- Two of these hold a stack of eight battery cells together between aluminium end plates. Two stacks per battery, so 40,000 a year.
- The plates are 174.9 mm wide, and their outer faces are 618.1 mm apart while the stack is in the press. Their outer corners have R10.
- The cells push with 5 kN when new and up to 50 kN at the end of their life, shared by both straps. By then the stack should have been able to grow by 1.5 to 2 mm.
- The neighbouring stack's plates are 5.1 mm away and carry the same straps.
- A splice plate 70 mm long is welded over the joint on the side away from that neighbour.
- The tension has to last for years without retightening.

Strength, stretch and a narrow gap together point to thin, hard strip. Stainless 301, hard rolled to a yield of 760 MPa, is slit to 20 x 1.2 mm and bent into a closed loop that fits the pressed stack: 174.9 x 618.1 inside, with R10 at the corners.

Two loops give four legs, 96 mm² in all. At 50 kN that is 520 MPa, which leaves a factor of about 1.46 to yield. Over the stack's length it stretches the legs by 1.7 mm, inside the range asked for. Strip twice as thick would stretch half as far and push the cells' pressure up.

Between the stacks two straps take 2.4 of the 5.1 mm, so 2.7 mm stay free.

The ends meet in the middle of a long side with a 1 mm gap. That leg is straight, so the splice lies flat, and both ends get 34.5 mm of overlap for the weld. Welding softens the hard strip, so the joint has to be pull-tested.

CAD program (build123d, mm):

```python
"""Strap. A loop of strip, closed by its splice and slipped on while the stack is in the press.
Cells at the end of their life push with up to 50 kN: 520 MPa in the four legs, which lets the stack grow by 1.7."""

from build123d import *

LINER_T = 0.5
CELL_L = 173.9
CELL_T = 71.7
CELLS = 8
PAD_GAP = 1.5
CELL_PITCH = CELL_T + PAD_GAP
STACK = CELLS * CELL_PITCH - PAD_GAP
INSULATOR_T = 1
PLATE_W = CELL_L + 2 * LINER_T
PLATE_T = 16
PLATE_R = 10
PLATE_Y = STACK / 2 + INSULATOR_T + PLATE_T / 2
MODULE_L = 2 * PLATE_Y + PLATE_T
STRAP_W = 20
STRAP_T = 1.2
STRAP_BUTT = 1

with BuildPart() as strap:
    with BuildSketch():
        RectangleRounded(PLATE_W + 2 * STRAP_T, MODULE_L + 2 * STRAP_T, PLATE_R + STRAP_T)
        RectangleRounded(PLATE_W, MODULE_L, PLATE_R, mode=Mode.SUBTRACT)
        with Locations((-PLATE_W / 2, 0)):
            Rectangle(4 * STRAP_T, STRAP_BUTT, mode=Mode.SUBTRACT)
    extrude(amount=STRAP_W)

result = strap.part
```
